The body of a hand-squeezed mortar gun carries its barrel, drive and grip; 50,000 are needed a year, and they get wet with cement. From the back of the barrel's cap, on the axis of an 8 mm push rod, it takes an M14 x 1.5 screw reaching 10 mm back, fills a 24.3 mm hexagonal hole in the cap's 4 mm floor, backs a 37 mm rubber ring 1.2 mm behind the cap, guides a 21 x 5 mm drive plate that slides 10.7 mm forward from 35 mm, and carries a 5.8 mm trigger pivot 36.5 mm back and 24 mm down, inside a 13.6 mm fork that swings 39°. A locking lever, slotted 11.2 mm wide and 9.2 mm deep, hangs 61 mm back and 17 mm up and pulls with 1,930 N, while fingers pull the trigger with 200 N. An 11.2 mm spring around the rod, seated 53.1 mm back, presses the lever rearward; to free the rod, the lever's tail tips 7° forward against a stop.

So many interfaces in one piece, at 50,000 a year, call for a die casting in A380, powder coated. The die parts on the middle plane, and walls up to 18 mm wide draw from it with 3° to 6° of draft.

- The web is 4.6 mm thick, and 7 mm under the rod, where the trigger's pivot thrusts back. The drive plate works in a window in it.
- A 24 mm hexagon keys the cap, and a 37 mm seat behind it backs the rubber ring.
- The pivot boss is 12.4 mm wide, which leaves 0.6 mm on each side in the fork.
- The lever hangs on two lugs, 16.4 mm over both. Their neck is 5 mm thick with 3 mm fillets, 11 mm in all, which just passes the 11.2 mm slot. At full load I expect the fillet to yield in its skin.

The 8.2 mm rod bore, the M14 thread and the 6 mm pivot hole are machined after casting, and the seat's front and the hexagon's end are faced.

The seat's front and the hexagon's end stand 18.5 mm and 12 mm deep in each half of the die, and without draft they would drag. So both are cast with 1° of draft and at least 0.5 mm of stock, which grows to 0.8 mm and 0.7 mm at the parting plane, and are faced square along with the thread. A 28 mm hollow mill faces the seat, since it passes round the hexagon's 27.7 mm corners. The stock that it leaves at the hexagon's foot is 0.8 mm high at most: it lies within the rubber ring's 28.5 mm hole and stays 0.4 mm clear of the cap.

The part in FreeCAD (millimetres):

```python
"""Frame."""

import FreeCAD as App
import Part
from FreeCAD import Vector
from math import acos, atan2, cos, degrees, hypot, radians, sin, tan

CAP_FLOOR = 4
ROD_D, ROD_HOLE = 8, 8.2
SEAT_X = 1.2
SPIGOT_AF = 24
SCREW_D = 14
CAST_DRAFT, WEB_T, WALL_T, WALL_W, STRAP_T, STRAP_DRAFT = 3, 4.6, 4.8, 18, 5.2, 6
SEAT_D, SEAT_T, BOSS_D, BOSS_END = 37, 3.3, 23, 16
FACE_DRAFT, FACE_STOCK, MILL_HOLE = 1, 0.5, 28  # of the seat's front and the hexagon's end; the hollow mill passes round the hexagon
PIVOT, PIVOT_BOSS_D, PIVOT_BOSS_W = (36.5, -24), 14, 12.4
CHIN_ANGLE, CHIN_DROP, CHIN_T, CHIN_W = 24, 11, 4, 11.4  # the rib under the window, on which the trigger rests
HANDLE_RAKE, HANDLE_OFFSET, HANDLE_L = 19, 3.5, 135
SLOT_AT, SLOT_L, SLOT_W = (28.5, 27), 15.5, 8.3
WALL_PATH = [(4.2, 18.3, 0), (46.9, 18.3, 5), (54.9, -37.5, 0)]  # x, height, corner radius
STRAP_PATH = [(55, -38.3, 0), (60.5, -36.5, 4), (79, -52, 2.8), (66, -59.5, 7), (91.3, -134, 25), (87.7, -149.5, 6), (85, -153, 0)]
WINDOW = [(15.5, 13.7, 3.5), (17, -12, 8), (21.5, -18.5, 7), (29, -18.5, 8), (36, -16.5, 2), (44, -15, 4), (44.5, -7.5, 3), (48.5, -4, 1), (45.5, 9.3, 3)]
JAW, JAW_T = [(6, -5, 1), (50.5, -5, 1), (55, -38, 1), (61, -37, 1), (68, -43, 1), (44, -53, 1), (6, -25, 1)], 7  # the web is thicker under the rod, where it carries the thrust
FIN = [(58.5, 20, 2), (35.5, 35.7, 3), (19.5, 35.7, 3)]
FIN_RIB = [(44, 19, 1), (46.8, 19, 1), (45.8, 29, 1), (43.2, 30.5, 1)]
HORN_GUSSET = [(62.5, -39, 0), (65, -34, 1), (61, -30, 1), (56.8, -30, 4), (52.5, -15, 0)]
PIPS = [(42.5, 12.3, 4.5, 8), (50.8, -9, 3.4, 18.8)]  # ejector pads: x, height, diameter, width
SPRING_PAD_D, SPRING_PAD_X, LUG_W, ROOT_R = 14, 53.1, 8, 0.8
PAD_RAMP = [(49.5, -2, 1), (52.8, -2, 1), (52.8, 8.5, 4), (48, 16, 1)]  # leads the hook's pull into the spring's pad
SWING, PIN_ARM, PIN_LEAD = 39, 15, 8  # 132 mm to the tip: a ratio of 8.4 over the stroke
TRIGGER_LEAN = SWING - HANDLE_RAKE
RIVET_HOLE = 6
RIVET_PLAY = 0.2
PLATE_KNEE = 4.5
CRANK = 30
CRANK_R = 10
LEVER_T = 3
LEVER_X = 62.4
LEVER_HOLE, LEVER_LAND, HOLE_SLANT = 8.3, 3.3, 9  # countersunk behind, so that it holds from a friction of 0.12
FORK_SLOT_W = 11.2
NECK_W = 5
NECK_R = 3
HOOK_H, HOOK_R, HOOK_LAND, HOOK_W, HOOK_DRAFT, HOOK_SWEEP = 17.3, 1, 1.8, 16.4, 1.5, 11  # the fork lies on a flat under the nose
HOOK_BACK = [(4, 11, 1), (11, 11, 1), (11, 19.7, 1), (3.5, 19.7, 1)]  # behind and along the lever, corner radius
HOOK_POINT = [(-2, -5, 3), (9.3, 16, 3), (-2, 34, 3)]  # trims the hook's two lugs to a point
RELEASE, STOP_H = 7, -13


def spot(origin, angle, u, v):
    """The point u along and v across a line that is turned by angle about origin."""
    a = radians(angle)
    return origin[0] + u * cos(a) - v * sin(a), origin[1] + u * sin(a) + v * cos(a)


def cocking(hole, length):
    """Degrees that a hole turns on the rod until its edges, length apart, bite."""
    return degrees(acos(ROD_D / hypot(hole, length)) - atan2(length, hole))


def slope(angle):
    return tan(radians(angle))


def ramp(height):
    """How far the pin's centre, at this height, lies behind the drive plate's back."""
    centre = CRANK_R - (RIVET_HOLE - RIVET_PLAY) / 2
    return CRANK_R - centre / cos(radians(CRANK)) - (height + PLATE_KNEE) * slope(CRANK)


PIN = spot((0, 0), PIN_LEAD, 0, PIN_ARM)
PIN_AT = spot(PIVOT, -TRIGGER_LEAN, *PIN)
PLATE_BACK = PIN_AT[0] - ramp(PIN_AT[1])
LEVER_TILT = HOLE_SLANT + cocking(LEVER_HOLE, LEVER_LAND)
HOOK = spot((LEVER_X, 0), LEVER_TILT, LEVER_T + HOOK_R, HOOK_H)
STOP_X = HOOK[0] + (HOOK[1] - STOP_H) * slope(LEVER_TILT - RELEASE) - (LEVER_T + HOOK_R) / cos(radians(LEVER_TILT - RELEASE))


def bends(corners, inset=0, z=0):
    """Start, end and centre of the arc at each corner (x, y, radius), anticlockwise, with the outline drawn in by inset."""
    points = [Vector(x, y, z) for x, y, _ in corners]
    if sum(p.cross(q).z for p, q in zip(points, points[1:] + points[:1])) < 0:
        return bends(corners[::-1], inset, z)
    ring = []
    for i, point in enumerate(points):
        back = (points[i - 1] - point).normalize()
        ahead = (points[(i + 1) % len(points)] - point).normalize()
        half = back.getAngle(ahead) / 2
        inward = (back + ahead).normalize() * (1 / sin(half))
        shift = inset if ahead.cross(back).z > 0 else -inset
        radius = corners[i][2] - shift if corners[i][2] else 0  # a sharp corner stays sharp
        tip = point + inward * shift
        reach = radius / tan(half)
        ring.append((tip + back * reach, tip + ahead * reach, tip + inward * radius))
    return ring


def trace(ring):
    """A closed wire along the arcs of a ring of bends, and the lines between them."""
    edges = []
    for (start, end, centre), (following, _, _) in zip(ring, ring[1:] + ring[:1]):
        if (end - start).Length > 1e-5:
            middle = centre + (start + end - centre * 2).normalize() * (start - centre).Length
            edges.append(Part.Arc(start, middle, end).toShape())
        if (following - end).Length > 1e-5:
            edges.append(Part.LineSegment(end, following).toShape())
    return Part.Wire(edges)


def band(path, width):
    """The corners of a round-ended strip along a path of (x, y, radius)."""
    half = width / 2
    points = [Vector(x, y, 0) for x, y, _ in path]
    ways = [(q - p).normalize() for p, q in zip(points, points[1:])]
    points[0] = points[0] - ways[0] * half
    points[-1] = points[-1] + ways[-1] * half
    rows = []
    for side in (-half, half):
        row = []
        for point, corner, before, after in zip(points, path, ways[:1] + ways, ways + ways[-1:]):
            at = point + Vector(-before.y - after.y, before.x + after.x, 0) * (side / (1 + before.dot(after)))
            turn = before.cross(after).z
            if abs(turn) < 1e-9:  # an end of the strip
                radius = half
            else:
                radius = corner[2] - (side if turn > 0 else -side)
            row.append((at.x, at.y, radius))
        rows.append(row)
    return rows[0] + rows[1][::-1]


def turned(*profile):
    """A solid of revolution about X through (radius, x)."""
    points = [Vector(x, radius, 0) for radius, x in profile]
    return Part.Face(Part.makePolygon(points + points[:1])).revolve(Vector(0, 0, 0), Vector(1, 0, 0), 360)


def drafted(corners, height, taper=CAST_DRAFT):
    """A block that stands on the parting plane and narrows upward."""
    up = Vector(0, 0, 1)
    low, high = bends(corners), bends(corners, height * slope(taper), height)
    faces = [Part.Face(trace(ring)) for ring in (low, high)]
    for i, (start, end, centre) in enumerate(low):
        a, b = start - centre, end - centre
        if a.Length > 1e-5:
            top = (high[i][0] - high[i][2]).Length
            first = a if a.cross(b).z > 0 else b
            cone = Part.makeCone(a.Length, top, height, centre, up, degrees(a.getAngle(b)))
            cone = cone.rotated(centre, up, degrees(atan2(first.y, first.x)))
            faces += [f for f in cone.Faces if isinstance(f.Surface, Part.Cone)]
        side = [low[i - 1][1], start, high[i][0], high[i - 1][1]]
        if (side[1] - side[0]).Length > 1e-5:
            faces.append(Part.Face(Part.makePolygon(side + side[:1])))
    return Part.Solid(Part.Shell(faces))


def flange(corners, width, taper=CAST_DRAFT, edge=0.6):
    """Half of a cast wall, drafted from the parting plane, with a rounded edge."""
    height = width / 2
    wall = drafted(corners, height, taper)
    return wall.makeFillet(edge, [e for e in wall.Edges if min(v.Z for v in e.Vertexes) > height - 1e-4])


def rooted(wall, thickness, radius=ROOT_R):
    """The wall, blended into an endless half web."""
    both = Part.makeBox(400, 400, thickness / 2, Vector(-200, -200, 0)).fuse(wall).removeSplitter()
    web = [f for f in both.Faces if abs(f.CenterOfMass.z - thickness / 2) < 1e-4][0]
    return both.makeFillet(radius, [e for e in web.Edges if e.Length < 399])


def merged(shape):
    """The shape, with neighbouring faces on one surface joined, cones and tori too."""
    unify = Part.ShapeUpgrade.UnifySameDomain(shape)
    unify.build()
    return unify.shape()


def chin(u, v=0):
    return spot(PIVOT, -CHIN_ANGLE, u, v - CHIN_DROP)


def on_lever(u, v):
    return spot((LEVER_X, 0), LEVER_TILT, u, v)


def opening(corners, height):
    """A cutter that widens upward from the corners."""
    return drafted(corners, height, -2 * CAST_DRAFT)


def cast_end(x, depth):
    """All that lies behind a cast end, which has draft to this depth and stock to be faced off at x."""
    tip = x - FACE_STOCK - depth * slope(FACE_DRAFT)
    side = tip + 40 * slope(FACE_DRAFT)
    outline = [(tip, 0), (side, 40), (40, 40), (40, -40), (side, -40), (tip, 0)]
    return Part.Face(Part.makePolygon([Vector(u, -40, v) for u, v in outline])).extrude(Vector(0, 80, 0))


def frame_web(height):
    """The frame's flat middle, with its window and hanging slot."""
    crotch = (CHIN_DROP + HANDLE_OFFSET * sin(radians(CHIN_ANGLE + HANDLE_RAKE))) / cos(radians(CHIN_ANGLE + HANDLE_RAKE))
    grip = [(*spot(PIVOT, HANDLE_RAKE, HANDLE_OFFSET, -v), r) for v, r in ((crotch - 1, 4), (HANDLE_L, 0))]
    outline = [(SEAT_X + 0.8, 22, 1), (SEAT_X + 0.8, -18.5, 1), *grip, (87, -149.5, 0), *STRAP_PATH[4:1:-1], *HORN_GUSSET,
               (52, 5, 0), (53.5, 10.3, 2), (*on_lever(-2, 12.5), 0), (*on_lever(1, 17), 0), *FIN]
    stop = [(PLATE_BACK + 2.5, 9.3, 1), (PLATE_BACK + 2, 7.5, 0.7), (PLATE_BACK, 7.5, 0.7), (PLATE_BACK, WINDOW[0][1], 1)]  # squares the drive plate
    x, y = SLOT_AT
    reach = (SLOT_L - SLOT_W) / 2
    slot = band([(x - reach, y, 0), (x + reach, y, 0)], SLOT_W)
    return drafted(outline, height).cut(opening(WINDOW + stop, height)).cut(opening(slot, height))


def make_frame_casting():
    """Drawn as seen from the side; the die parts at z = 0."""
    seat, boss, back = SEAT_D / 2, BOSS_D / 2, SEAT_X + SEAT_T
    face = LEVER_T - FORK_SLOT_W / 2 * slope(HOOK_DRAFT)
    profile = [(face, HOOK_H, HOOK_R), (face, HOOK_H - HOOK_LAND, HOOK_R), *HOOK_BACK]
    hook, point = [[(*on_lever(u, v), r) for u, v, r in corners] for corners in (profile, HOOK_POINT)]
    hook = flange(hook, HOOK_W, HOOK_DRAFT)
    neck = [(48.5, 20, 1), (50, 10.3, 1), (*on_lever(5, 11.2), 1), (*on_lever(4.6, 19.4), 1)]
    walls = [flange(band(WALL_PATH, WALL_T), WALL_W, edge=1),
             flange(band(STRAP_PATH, STRAP_T), WALL_W, STRAP_DRAFT, 1.4),
             flange([(*chin(u, v), 1) for u, v in ((-31, 0), (10, 0), (10, CHIN_T), (-31, CHIN_T))], CHIN_W),
             Part.makeCone(PIVOT_BOSS_D / 2, PIVOT_BOSS_D / 2 - 0.4, PIVOT_BOSS_W / 2, Vector(*PIVOT, 0)),
             flange(FIN_RIB, LUG_W)]

    frame = rooted(walls[0], JAW_T)
    for wall in walls[1:-1]:  # the fin's rib stands clear of the jaw
        frame = frame.fuse(rooted(wall, JAW_T))
    frame = frame.common(flange(JAW, JAW_T + 4))
    for wall in walls:
        frame = frame.fuse(rooted(wall, WEB_T))
    frame = frame.common(frame_web(JAW_T / 2 + 1))
    for wall in walls:
        frame = frame.fuse(wall)
    # the hook on which the lever's fork rocks, blended into its neck, and the stop for the lever's tail
    frame = frame.fuse(rooted(hook, NECK_W, NECK_R).common(flange(neck, HOOK_W - 2)))
    frame = frame.fuse(hook.common(flange(point, HOOK_W + 2, HOOK_SWEEP)))
    frame = frame.fuse(flange([(53, STOP_H - 8.5, 1), (STOP_X + 0.15, STOP_H - 1, 1.5), (STOP_X - 0.1, STOP_H + 1.5, 1), (53, STOP_H + 1.5, 1)], LUG_W))
    frame = frame.fuse(flange(PAD_RAMP, SPRING_PAD_D - 1))
    for x, height, d, width in PIPS:
        frame = frame.fuse(Part.makeCone(d / 2 + width / 2 * slope(CAST_DRAFT), d / 2, width / 2, Vector(x, height, 0)))
    frame = merged(frame.fuse(frame.mirror(Vector(0, 0, 0), Vector(0, 0, 1))))

    # seat and boss for the rear cap; pad for the release spring
    frame = frame.fuse(turned((0, 0), (seat, 0), (seat, back - 0.8), (boss + 1, back), (boss, back + 1), (boss, BOSS_END - 1), (0, BOSS_END))
                       .common(cast_end(SEAT_X, seat)))
    frame = frame.fuse(turned((0, 51), (SPRING_PAD_D / 2, 51), (SPRING_PAD_D / 2, SPRING_PAD_X - 0.2), (0, SPRING_PAD_X + 0.3)))
    hexagon = [(*spot((0, 0), angle, SPIGOT_AF / 2 / cos(radians(30)), 0), 0) for angle in range(30, 390, 60)]
    spigot = (
        drafted(hexagon, SEAT_X + CAP_FLOOR + 1, CAST_DRAFT / 2)
        .rotated(Vector(0, 0, 0), Vector(0, 1, 0), -90)
        .translated(Vector(SEAT_X, 0, 0))
        .common(cast_end(-CAP_FLOOR, SPIGOT_AF / 2))
    )
    return frame.fuse(spigot)


def bore(radius, start, end):
    """A cylinder along X."""
    return Part.makeCylinder(radius, end - start, Vector(start, 0, 0), Vector(1, 0, 0))


result = (
    make_frame_casting()
    .cut(bore(SEAT_D / 2, -CAP_FLOOR - 1, -CAP_FLOOR))  # faces the hexagon's end
    .cut(bore(SEAT_D / 2 + 1, 0, SEAT_X).cut(bore(MILL_HOLE / 2, -1, SEAT_X + 1)))  # faces the seat
    .cut(Part.makeCylinder(RIVET_HOLE / 2, 2 * WALL_W, Vector(*PIVOT, -WALL_W)))
    .cut(bore(ROD_HOLE / 2, -SPRING_PAD_X - 1, SPRING_PAD_X + 1))
    .cut(bore(SCREW_D / 2, -BOSS_END - 1, BOSS_END + 1))  # M14 x 1.5
    .removeSplitter()
)
Part.show(result)
```
